Two pressed steel arms of a glass clamp hinge on one permanent pin.

- The outer arm's ears are 1.2 mm thick and measure 8.4 mm over their outsides. The inner arm's ears lie between them with 0.2 mm of play on each side.
- All four holes are 4.2 mm.
- The ears reach 5.2 mm from the hinge axis, and the pin's ends must stay within that.
- A spring coil of 4.5 mm bore sits round the middle of the pin and is guided by it.
- The arms swing through 43° and must stay free after assembly.
- When the clamp is forced, the hinge carries about 510 N across the pin.
- It is wiped with water and ethanol, and fitted by hand with a small press. Quantity: 20,000 a year.

A hinge that must stay free should not be squeezed by its fastening. A semi-tubular rivet needs little force to set: only its thin rim is rolled over, and the setting tool bottoms in the hollow before it clamps the ears.

It is cold headed from soft C10C steel, which rolls without cracking. Bare, this steel would rust under the wet cloth and bind the hinge, so the rivet is nickel plated before it is fitted; 5 µm of nickel takes only 0.01 mm from the play. The shank is 4 mm, for 0.2 mm of play in the holes and a loose fit in the spring. In double shear it sees 510 / (2 × 12.6) = 20 MPa.

The 2.8 mm hollow ends 1.2 mm inside the outer face, level with the outer ear's inner side, so the shank is solid where it is sheared. The formed head is 6.4 mm across and 1.1 mm high; the rolled one is 6 mm across and 0.7 mm high. Both stay well within the ears.

The model, in FreeCAD:

```python
"""Pivot rivet. z = 0 is the middle of the joint."""

import math

import FreeCAD as App
import Part
from FreeCAD import Vector

M6 = 6
SHEET = 1.2
FIXED_R = M6 / 2 + SHEET
RIVET_D = 4
RIVET_HEAD_D = 6.4
RIVET_HEAD_H = 1.1
RIVET_RIM = 0.4
RIVET_BORE, RIVET_SET_D, RIVET_SET_H, RIVET_LEAD = 2.8, 6, 0.7, 0.3


def rounded_polygon(corners):
    """A face in the XZ plane from (x, z, corner radius)."""
    points = [Vector(x, 0, z) for x, z, _ in corners]
    bends = []
    for i, (x, z, r) in enumerate(corners):
        p = points[i]
        if not r:
            bends.append([p])
            continue
        back = (points[i - 1] - p).normalize()
        ahead = (points[(i + 1) % len(points)] - p).normalize()
        half = back.getAngle(ahead) / 2
        inward = (back + ahead).normalize()
        reach = r / math.tan(half)
        bends.append([p + back * reach, p + inward * (r / math.sin(half) - r), p + ahead * reach])

    edges = []
    for i, bend in enumerate(bends):
        edges.append(Part.makeLine(bends[i - 1][-1], bend[0]))
        if len(bend) == 3:
            edges.append(Part.Arc(*bend).toShape())
    return Part.Face(Part.Wire(edges))


def turned(profile):
    """A round piece about z, from (radius, z, corner radius)."""
    return rounded_polygon(profile).revolve(Vector(0, 0, 0), Vector(0, 0, 1), 360)


def dome(d, high, rim):
    """A round head that stands on z = 0."""
    rise = high - rim
    ball_r = ((d / 2) ** 2 + rise ** 2) / (2 * rise)
    half = math.asin(d / 2 / ball_r) / 2
    top = Vector(0, 0, high)
    edge = Vector(d / 2, 0, rim)
    middle = Vector(ball_r * math.sin(half), 0, high - ball_r * (1 - math.cos(half)))
    outline = Part.makePolygon([top, Vector(0, 0, 0), Vector(d / 2, 0, 0), edge])
    arc = Part.Arc(edge, middle, top).toShape()
    face = Part.Face(Part.Wire(outline.Edges + [arc]))
    return face.revolve(Vector(0, 0, 0), Vector(0, 0, 1), 360)


set_head = True

r, bore, end = RIVET_D / 2, RIVET_BORE / 2, -FIXED_R - RIVET_SET_H
tail = [(bore, end, RIVET_RIM), (RIVET_SET_D / 2, end, RIVET_RIM), (RIVET_SET_D / 2, -FIXED_R, 0), (r, -FIXED_R, 0)]
if not set_head:
    end = -FIXED_R - RIVET_SET_H * ((RIVET_SET_D / 2) ** 2 - bore ** 2) / (r ** 2 - bore ** 2)
    tail = [(bore, end, 0), (r - RIVET_LEAD, end, 0), (r, end + RIVET_LEAD, 0)]
shank = turned([(0, FIXED_R, 0), (0, SHEET - FIXED_R, 0), (bore, RIVET_LEAD - FIXED_R, 0), *tail, (r, FIXED_R, 0)])
head = dome(RIVET_HEAD_D, RIVET_HEAD_H, RIVET_RIM)
rivet = shank.fuse(head.translated(Vector(0, 0, FIXED_R))).removeSplitter()

result = rivet
Part.show(result)
```
